Above the cards of a server sled, a cover ties the riser to the holder that supports the cards' tails, and it bears a service label.

Positions are from the sled's lower left front corner, x right, y rear, z up, in mm.

- It lies on the riser's strip, top z=82.45, with flush 2.5 rivets at (117,67) and (117,114).
- It lies on the card holder, top z=81.65, with flush rivets at (59,266.5) and (100.5,266.5).
- The bay's roof is at z=83.9, and the sled slides under it.
- The front panel's flange ends at y=19. A fan module's finger tab begins at y=275.8.
- The label is 31 x 190 and must not rub on the roof.
- Pressing a card in pushes the riser's top to the right; the cover helps to hold it.
- 12,000 a year; air at -5 to 55 °C.

Only 1.45 lies between the riser's strip and the roof. A sheet of 0.8 uses just over half of it and leaves 0.65 for sliding. Galvanised steel in that thickness is stiff enough in its own plane to tie riser and holder together.

The holder's top is 0.8 lower than the strip, so the cover steps down by one thickness at y = 258.5, on a slope of 30 degrees. Both seats then lie flat without packing.

The main field is 60 wide. Only between y = 47 and 135 does it reach out to x = 122 over the strip, where the two rivets are. At the rear it ends at y = 274, short of the fan module's tab.

The label lies in a recess 33 x 193 and 0.3 deep, below the surface that could touch the roof. The rivets are countersunk for the same reason. One progressive die pierces, embosses and forms it.

The model, in OpenSCAD:

```openscad
// Riser cover.

$fn = 96;

HEIGHT = 83.25;
THIN = 0.8;
RIVET_HOLE = 2.6;
RIVET_HEAD = 3.8;
COVER_RIVETS = [[117, 67], [117, 114]];
HOLDER_RIVETS = [[59, 266.5], [100.5, 266.5]];
COVER_X = [50, 110.3];
COVER_Y = [43, 274];
COVER_STEP = 258.5;
COVER_RECESS = [79.3, 152.5, 33, 193, 0.3];  // x, y, width, length, depth

left = COVER_X[0];
right = COVER_X[1];
front = COVER_Y[0];
rear = COVER_Y[1];
tab_right = 122;
eps = 0.01;

// Sheet with a step down at 30 degrees towards the rear
step_end = COVER_STEP + THIN / tan(30);
mitre = THIN / 2 * tan(15);
upper = [[COVER_STEP + mitre, HEIGHT], [step_end + mitre, HEIGHT - THIN]];
lower = [[COVER_STEP - mitre, HEIGHT - THIN], [step_end - mitre, HEIGHT - 2 * THIN]];

// Arc from level into the slope, front to rear
function bend_down(corner, radius) = [
    for (i = [0:8]) let (a = 30 * i / 8)
        corner + radius * [sin(a) - tan(15), cos(a) - 1]
];

// Arc from the slope back to level, front to rear
function bend_level(corner, radius) = [
    for (i = [8:-1:0]) let (a = 30 * i / 8)
        corner + radius * [tan(15) - sin(a), 1 - cos(a)]
];

function reversed(points) = [for (i = [len(points) - 1:-1:0]) points[i]];

module sheet() {
    translate([left - eps, 0, 0])
        rotate([90, 0, 90])
            linear_extrude(tab_right - left + 2 * eps)
                polygon(concat(
                    [[front - eps, HEIGHT]],
                    bend_down(upper[0], 2 * THIN),
                    bend_level(upper[1], THIN),
                    [[rear + eps, HEIGHT - THIN], [rear + eps, HEIGHT - 2 * THIN]],
                    reversed(bend_level(lower[1], 2 * THIN)),
                    reversed(bend_down(lower[0], THIN)),
                    [[front - eps, HEIGHT - THIN]]
                ));
}

module outline() {
    // rounds the inner corners beside the rivet tab
    offset(r = -1) offset(delta = 1) {
        hull() {
            translate([left + 8, front + 8]) circle(8);
            translate([left + 1, rear - 1]) circle(1);
            for (y = [front + 1, rear - 1])
                translate([right - 1, y]) circle(1);
        }
        hull() {
            translate([right - 5, 46.8]) square([5, 134.7 - 46.8]);
            for (y = [46.8 + 3, 134.7 - 3])
                translate([tab_right - 3, y]) circle(3);
        }
    }
}

// takes the service label
module recess() {
    x = COVER_RECESS[0];
    y = COVER_RECESS[1];
    width = COVER_RECESS[2];
    length = COVER_RECESS[3];
    depth = COVER_RECESS[4];

    translate([x, y, HEIGHT - depth])
        hull()
            for (i = [-1, 1], j = [-1, 1])
                translate([i * (width / 2 - 1), j * (length / 2 - 1), 0])
                    cylinder(h = depth + eps, r1 = 1, r2 = 1 + depth + eps);
}

module window() {
    translate([102.3, 90.8, 80])
        linear_extrude(4)
            offset(r = 2)
                square([7.5 - 2 * 2, 30 - 2 * 2], center = true);
}

// Countersunk at 90 degrees, with the face of the sheet at z = 0
module rivet_hole() {
    translate([0, 0, -2 * THIN])
        cylinder(h = 2 * THIN + eps, d = RIVET_HOLE);
    translate([0, 0, -RIVET_HEAD / 2])
        cylinder(h = RIVET_HEAD / 2 + eps, r1 = 0, r2 = RIVET_HEAD / 2 + eps);
}

module cover() {
    difference() {
        union() {
            intersection() {
                sheet();
                translate([0, 0, 80]) linear_extrude(4) outline();
            }
            translate([0, 0, -THIN]) recess();
        }
        recess();
        window();
        for (p = COVER_RIVETS)
            translate([p[0], p[1], HEIGHT]) rivet_hole();
        for (p = HOLDER_RIVETS)
            translate([p[0], p[1], HEIGHT - THIN]) rivet_hole();
    }
}

cover();
```
